- This strut joins a drone's skid to its folding leg hinge. Two per aircraft, 400 a year.
- Datum: the strut's lower end, which rests on the floor of a plastic socket 22.4 mm wide and 18 mm deep. The skid's axis is 13 mm below.
- An M3 screw crosses the socket 11 mm up, at right angles to the skid.
- Two 6 mm thick collars with 22.2 mm bores are glued on, centred 201.4 and 221.4 mm up. A 2 mm spring pin enters each from the hub's side.
- The upper end may stand at most 1 mm above the upper collar.
- Down, the strut leans 20° outward. At landing the ground pushes the skid straight up with 177 N.
- Wet grass and knocks. Low mass matters.

The bores call for a 22 mm tube. I saw it from 6061-T6 with a 1 mm wall, drill it in a jig and anodise it against wet grass.

Bending settles the wall. The load's cross part is 177 × sin 20° = 60 N, and it acts 211 mm below the lower collar: 12,800 N mm over 331 mm³ gives 39 MPa. The pin holes face the hub, on the side that bends most, so I count three times that at their edge: 116 MPa, under half of yield.

The length is 225 mm, which ends 0.6 mm above the upper collar. The two 2 mm holes go through one wall only, at 201.4 and 221.4 mm. They fix the collars' spacing and line them up. The 3.2 mm screw hole at 11 mm goes through both walls.

The part in build123d (millimetres):

```python
"""Strut."""

import math
from build123d import *

M3_CLEAR = 3.2
STRUT_D = 22
LEG_WALL = 1
CLAMP_W = 38
CLAMP_T = 6
CROSS_PIN_D = 2
PIVOT_Z = 257
SPLAY = 20
STRUT_L, STRUT_OFFSET = 225, 14
KNUCKLE = 14
LEG_CLAMPS = (-KNUCKLE - CLAMP_T / 2, -KNUCKLE - CLAMP_T / 2 - 20)
FOAM_D = 32
TEE_SEAT = 13
TEE_SCREW_Z = 24
SIN, COS = math.sin(math.radians(SPLAY)), math.cos(math.radians(SPLAY))
LEG_L = (PIVOT_Z - STRUT_OFFSET * SIN - FOAM_D / 2) / COS  # down the strut to the skid's axis
STRUT_PINS = [LEG_L - TEE_SEAT + z for z in LEG_CLAMPS]  # from the strut's foot
UP = (Align.CENTER, Align.CENTER, Align.MIN)


def pin_holes(stations):
    """Through the wall on the +y side of a tube that lies along z."""
    with BuildPart() as holes:
        with Locations(*[Location((0, 0, z), (-90, 0, 0)) for z in stations]):
            Cylinder(CROSS_PIN_D / 2, CLAMP_W / 2, align=UP)
    return holes.part


holes = pin_holes(STRUT_PINS)
with BuildPart() as strut:
    Cylinder(STRUT_D / 2, STRUT_L, align=UP)
    Hole(STRUT_D / 2 - LEG_WALL)
    with Locations(Plane.XZ.shift_origin((0, 0, TEE_SCREW_Z - TEE_SEAT))):
        Hole(M3_CLEAR / 2)
    add(holes, mode=Mode.SUBTRACT)

result = strut.part
```
